This is the side wall of a welding positioner's pedestal that carries one tilt pivot and the tilt drive. Datum: the tilt axis, x forward, z up, in mm.

- Stands on a leg at z -1255, which runs back to x -1295.
- Pivot seat: 300 long, centred under the axis, on a 45° plane facing up and forward, 120 from the axis. Load about 70 kN, acting 37 inboard of the wall's outer face.
- Tilt shaft at (-657, -342); its 150 mm pinion is pushed in through the wall.
- Reducer pads, 330 x 90, centred on the shaft, start 240 above and 270 below it.
- Top deck's upper face at z 15.
- At full tilt the table's underside runs from (120, -120) to (-173, -413); stay 15 clear.
- A 60 mm cable grommet at (-905, -582).
- M5 screws: a clip outside at (-222, -38), a resistor inside at (-973, -1020) and (-727, -1020).

Forty a year.

One plate can join the leg, the pivot seat and the drive, so the wall is a single laser-cut piece of 25 mm S355 with dressed edges.

The front edge rises from a knee at (-475, -692) and follows the tilted table at about 45°, 18 mm clear of it. The upper corner is cut to the pivot seat's plane, which gives a 291 mm edge to weld the seat on.

The pivot load acts 24.5 mm inboard of the plate's middle: 70 kN x 24.5 mm = 1.7 kN m. Even if all of it bent that edge sideways, the stress would be 1.7e6 / (291 x 25² / 6) = 56 MPa. In its own plane the wall is 707 mm deep at the knee and barely works.

The shaft's hole is 160 mm, so the pinion passes with 5 mm all round. The wall runs up to the deck and so backs both reducer pads fully. The M5 threads are blind, 12 mm deep, so neither face is pierced for a small screw.

CAD program (build123d, mm):

```python
"""Drive wall, drawn lying flat: x forward, y up from the floor, with the tilt axis at y = 1440; the inner face lies on z = 0."""

import math
from build123d import *

PIVOT_Z = 1440
PLATE = 25  # thickness of the wall, and of the foot pads that the leg stands on
EDGE_BREAK = 0.5  # at 45 degrees, on the cut edges of the pieces that are too large to tumble
LEG_H = 160
REAR = -1295
LEG_TOP = PLATE + LEG_H
WALL_FRONT, KNEE_Z, WALL_TOP = -475, 748, 1455
SEAT_L = 300
SEAT_T = 30
SEAT_ANGLE = 45
CABLE_HOLE_AT, CABLE_HOLE_D = (-905, 858), 60  # behind the reducer
BLOCK_H = 90
MODULE = 6
SECTOR_TEETH, TILT_TEETH, TILT_SHIFT = 224, 22, 0.5
SHAFT_ANGLE = 152.5  # from the legs' direction, downward
TILT_CENTRES = MODULE * ((SECTOR_TEETH + TILT_TEETH) / 2 + TILT_SHIFT)
SHAFT_X = TILT_CENTRES * math.cos(math.radians(SHAFT_ANGLE))
SHAFT_Z = PIVOT_Z - TILT_CENTRES * math.sin(math.radians(SHAFT_ANGLE))
SHAFT_HOLE_D = 160
RESISTOR_AT = (-850, 420)
RESISTOR_TAP = 12
RESISTOR_HOLES = ((-123, 0), (123, 0))
CHEEK_CLIP_AT = (-222, 1402)
CLIP_TAP = 12
PITCH = {3: 0.5, 4: 0.7, 5: 0.8, 6: 1, 8: 1.25, 10: 1.5, 12: 1.75, 16: 2, 20: 2.5}  # ISO 261 coarse
UP, DOWN = (Align.CENTER, Align.CENTER, Align.MIN), (Align.CENTER, Align.CENTER, Align.MAX)
FLIP = Rot(180, 0, 0)


def polar(radius, angle):
    return radius * math.cos(math.radians(angle)), radius * math.sin(math.radians(angle))


def turned(point, angle):
    x, y = polar(1, angle)
    return point[0] * x - point[1] * y, point[0] * y + point[1] * x


def on_cheek(along, out):
    """The x and z of a point that lies along the slanted seat, and out from the pivot."""
    x, z = turned((along, out), -SEAT_ANGLE)
    return x, PIVOT_Z + z


CHEEK_TIP = on_cheek(SEAT_L / 2, -BLOCK_H - SEAT_T)
CHEEK_TOP_X = -(BLOCK_H + SEAT_T) / math.sin(math.radians(SEAT_ANGLE)) - (WALL_TOP - PIVOT_Z)
RESISTOR_SCREWS = [(RESISTOR_AT[0] + x, RESISTOR_AT[1] + y) for x, y in RESISTOR_HOLES]


def break_edges(plate, windows=False):
    """Chamfers a plate's outline on both faces, and its windows too if a hand goes through them."""
    chamfer([edge for face in plate.faces().filter_by(Axis.Z) for edge in (face if windows else face.outer_wire()).edges()], EDGE_BREAK)


def through(points, d):
    """Holes of diameter d along z, through all."""
    with Locations(*points):
        Hole(d / 2)


def drill_depth(d, depth):
    """How deep the core hole of a blind thread goes."""
    return depth + 3 * PITCH[d]


def blind(places, d, depth):
    """Drilled holes, with the drill's point, that go in along -z of each place."""
    with Locations(*places):
        Cylinder(d / 2, depth, align=DOWN, mode=Mode.SUBTRACT)
        with Locations(Pos(0, 0, -depth) * FLIP):
            Cone(d / 2, 0, 0.3 * d, align=UP, mode=Mode.SUBTRACT)


def tapped(places, d, depth):
    """Blind threads that go in along -z of each place."""
    blind(places, d - PITCH[d], drill_depth(d, depth))
    with Locations(*places):
        Cylinder(d / 2, depth, align=DOWN, mode=Mode.SUBTRACT)


def wall_outline():
    with BuildSketch() as outline:
        Polygon((REAR, LEG_TOP), (WALL_FRONT, LEG_TOP), (WALL_FRONT, KNEE_Z), CHEEK_TIP, (CHEEK_TOP_X, WALL_TOP), (REAR, WALL_TOP), align=None)
    return outline.sketch


with BuildPart() as wall:
    extrude(wall_outline(), PLATE)
    break_edges(wall)
    through([(SHAFT_X, SHAFT_Z)], SHAFT_HOLE_D)
    through([CABLE_HOLE_AT], CABLE_HOLE_D)
    tapped([(*CHEEK_CLIP_AT, PLATE)], 5, CLIP_TAP)
    tapped([Pos(x, z) * FLIP for x, z in RESISTOR_SCREWS], 5, RESISTOR_TAP)

result = wall.part
```
